- Keeps stones and snow out of a drive chain on a robot's right side.
- Datum: the rear sprocket's axis, x forward, z up; depth outward from the hull's side wall.
- Chain: up to 73 mm from the axis round the sprocket, 4 to 24 mm from the wall, running forward to a small sprocket at x 256, z -8.
- A steel plate lies outside the chain; its outer face is 36 mm from the wall and has M5 threads at (102, -54), (102, 54) and (365, 76).
- A bearing housing stands out of that plate on the axis: a flange 120 mm across and 10 mm thick with 8 mm screw heads on it, then a 78 mm barrel. It is already fitted when the guard goes on from behind; the track is not.
- From 36 mm outward a rubber track turns round the axis at a radius of 100 mm.
- A steel rail, from x 117 forward with its top at z -75, closes the chain's room below, and a steel wall at x 385, up to z 84, closes it in front.
- Water must drain. 10 a year.

The guard has to fit between a chain at 73 mm and a track at 100 mm. I fold it from 1.9 mm 5052 as part of an octagon: straight bends are cheap, the flats lie 89 mm from the axis, and the corners stay about 4 mm inside the track.

Five flanges reach inward to 0.5 mm from the hull's wall, which closes that side. The top flange runs forward to x 385, over the small sprocket; the lower one ends at x 113.

The face lies on the steel plate and takes three M5 screws in 5.5 mm holes. A round cut-out of 61 mm radius clears the housing's flange and opens forward in an 82 mm wide gap for its 78 mm barrel. The guard slides on from behind, held 22 mm out from the plate so that it passes the flange and its screw heads (18 mm), and is then pushed in.

The corners between the flanges are left open by 4 mm, and melt water runs out there.

The model, in build123d:

```python
"""Right chain guard, drawn in its place on the robot: the rear sprocket's axis lies at x -560, z 390 and the hull's wall at y -320; outward is -y."""

import math
from functools import cache
from build123d import *

T2 = 1.9
T3 = 3.04
T5 = 4.76
T6 = 6.35
BEND_R = {T2: 2.5, T3: 4, T5: 6, T6: 11}
CLEAR = {4: 4.5, 5: 5.5, 6: 6.6, 8: 9, 10: 11}  # clearance holes, ISO 273
TUB_Y = 320
DRIVE_X = -560
DRIVE_Z = 390
DRIVE_PLATE_Y = 356
HOUSING_PCD = 100
HOUSING_D = 78
GUARD_R, GUARD_Y, GUARD_X = 89, TUB_Y + 0.5, (-447, -175)  # its lower and its upper run end there
GUARD_SIDE = GUARD_R * math.tan(math.pi / 8)
GUARD_SCREWS = ((-458, DRIVE_Z - 54), (-458, DRIVE_Z + 54), (-195, DRIVE_Z + 76))
X, Y, Z = Vector(1, 0, 0), Vector(0, 1, 0), Vector(0, 0, 1)


def place(origin, z=Z, x=None):
    """A place whose own z points along z."""
    z = Vector(z).normalized()
    return Location(Plane(origin, x or (Y if abs(z.X) > 0.5 else X), z))


def outward(side, x, y, z, clock=None):
    """Its own y points up, or its own x at that angle from forward toward up."""
    return place((x, side * y, z), Y * side, X * -side) * Rot(0, 0, 0 if clock is None else 90 + side * (90 - clock))


def outline(*corners, on=Plane.XY):
    """A flat face through corners (x, y) or (x, y, radius)."""
    face = Face(Wire.make_polygon([(c[0], c[1], 0) for c in corners]))
    for c in corners:
        if len(c) > 2:
            face = face.fillet_2d(c[2], [min(face.vertices(), key=lambda v: math.dist((v.X, v.Y), c[:2]))])
    return on.location * (face if face.normal_at().Z > 0 else -face)


def folded(t, *panels, stands_at=None, gap=0.2):
    """A folded sheet. Panels are the sharp corners (x, y, z) or (x, y, z, radius) of one of its faces, the first anticlockwise as seen from that side.
    Each is bent from the first earlier panel with which it shares an edge; other shared edges are corners with a gap."""
    r, key = BEND_R[t], lambda c: tuple(round(v, 8) for v in c[:3])
    rings, bends, trims, solids = [list(panels[0])], [], {}, []
    sides = lambda ring: [(key(a), key(b)) for a, b in zip(ring, ring[1:] + ring[:1])]
    for k, panel in enumerate(panels[1:], 1):
        parent, ring, (a, b) = next((j, ring, e) for j in range(k) for ring in (list(panel), list(panel)[::-1]) for e in sides(rings[j]) if e[::-1] in sides(ring))
        rings.append(ring)
        bends.append((parent, k, a, b))
    normals = [sum((Vector(a).cross(Vector(b)) for a, b in sides(ring)), Vector()).normalized() for ring in rings]
    for j, ring in enumerate(rings):
        for a, b in sides(ring):
            for k in (k for k, other in enumerate(rings) if (b, a) in sides(other)):
                half = math.tan(math.radians(normals[j].get_angle(normals[k]) / 2))
                convex = normals[j].cross(normals[k]).dot(Vector(b) - Vector(a)) > 0
                bent = any({j, k} == {p, q} for p, q, *_ in bends)
                trims[a, b] = (r + t * convex) * half if bent else t * half + gap / 2
            if a[2] == b[2] == stands_at:
                trims[a, b] = t * math.tan(math.asin(abs(normals[j].Z)))
    corners = {}
    for ring, n in zip(rings, normals):
        edges, points = sides(ring), []
        for before, after, corner in zip(edges[-1:] + edges[:-1], edges, ring):
            u, v = (n.cross(Vector(e[1]) - Vector(e[0])).normalized() for e in (before, after))
            p, q, c = trims.get(before, 0), trims.get(after, 0), u.dot(v)
            points.append(Vector(corner[:3]) + (u * (p - c * q) + v * (q - c * p)) / (1 - c * c))
        corners.update({e: (points[i], points[(i + 1) % len(points)]) for i, e in enumerate(edges)})
        plane = Plane(points[0], z_dir=n)
        flat = [(*tuple(plane.to_local_coords(p))[:2], *corner[3:]) for p, corner in zip(points, ring)]
        solids.append(Solid.extrude(outline(*flat, on=plane), n * -t))
    for j, k, a, b in bends:
        n, along, start = normals[j], (Vector(b) - Vector(a)).normalized(), corners[a, b][0]
        spans = [sorted((p - start).dot(along) for p in corners[e]) for e in ((a, b), (b, a))]
        p, q = (start + along * d for d in (max(s[0] for s in spans), min(s[1] for s in spans)))
        axis = n.cross(normals[k]).normalized()
        centre = p - n * (r + t) if axis.dot(along) > 0 else p + n * r
        solids.append(Solid.revolve(Face(Wire.make_polygon([p, q, q - n * t, p - n * t])), n.get_angle(normals[k]), Axis(centre, axis)))
    return solids[0].fuse(*solids[1:], tol=1e-5).clean()


def handed(panels, side):
    """Panels of the left piece, or their mirror image."""
    return [[(c[0], side * c[1], *c[2:]) for c in panel[::side]] for panel in panels]


def chain_guard(side):
    y, top, bottom, rear = DRIVE_PLATE_Y + T2, DRIVE_Z + GUARD_R, DRIVE_Z - GUARD_R, DRIVE_X - GUARD_R
    rim = [(GUARD_X[0], bottom), (DRIVE_X - GUARD_SIDE, bottom), (rear, DRIVE_Z - GUARD_SIDE), (rear, DRIVE_Z + GUARD_SIDE), (DRIVE_X - GUARD_SIDE, top), (GUARD_X[1], top)]
    face = [*[(x, y, z) for x, z in rim], (GUARD_X[1], y, top - 22, 4), (GUARD_X[0], y, top - 22, 6)]
    flanges = [[(a[0], y, a[1]), (b[0], y, b[1]), (b[0], GUARD_Y, b[1]), (a[0], GUARD_Y, a[1])] for a, b in zip(rim, rim[1:])]
    with BuildPart() as guard:
        add(folded(T2, *handed([face, *flanges], side), gap=4))  # the open corners drain it
        with BuildSketch(Plane(place((DRIVE_X, side * y, DRIVE_Z), Y))):
            Circle(HOUSING_PCD / 2 + 11)
            Rectangle(GUARD_X[0] - DRIVE_X + 1, HOUSING_D + 4, align=(Align.MIN, Align.CENTER))  # it slides on over the housing
        extrude(amount=3, both=True, mode=Mode.SUBTRACT)
        with Locations(*[outward(side, x, y, z) for x, z in GUARD_SCREWS]):
            Hole(CLEAR[5] / 2, 3)
    return guard.part


@cache
def make_right_chain_guard():
    return chain_guard(-1)


result = make_right_chain_guard()
```
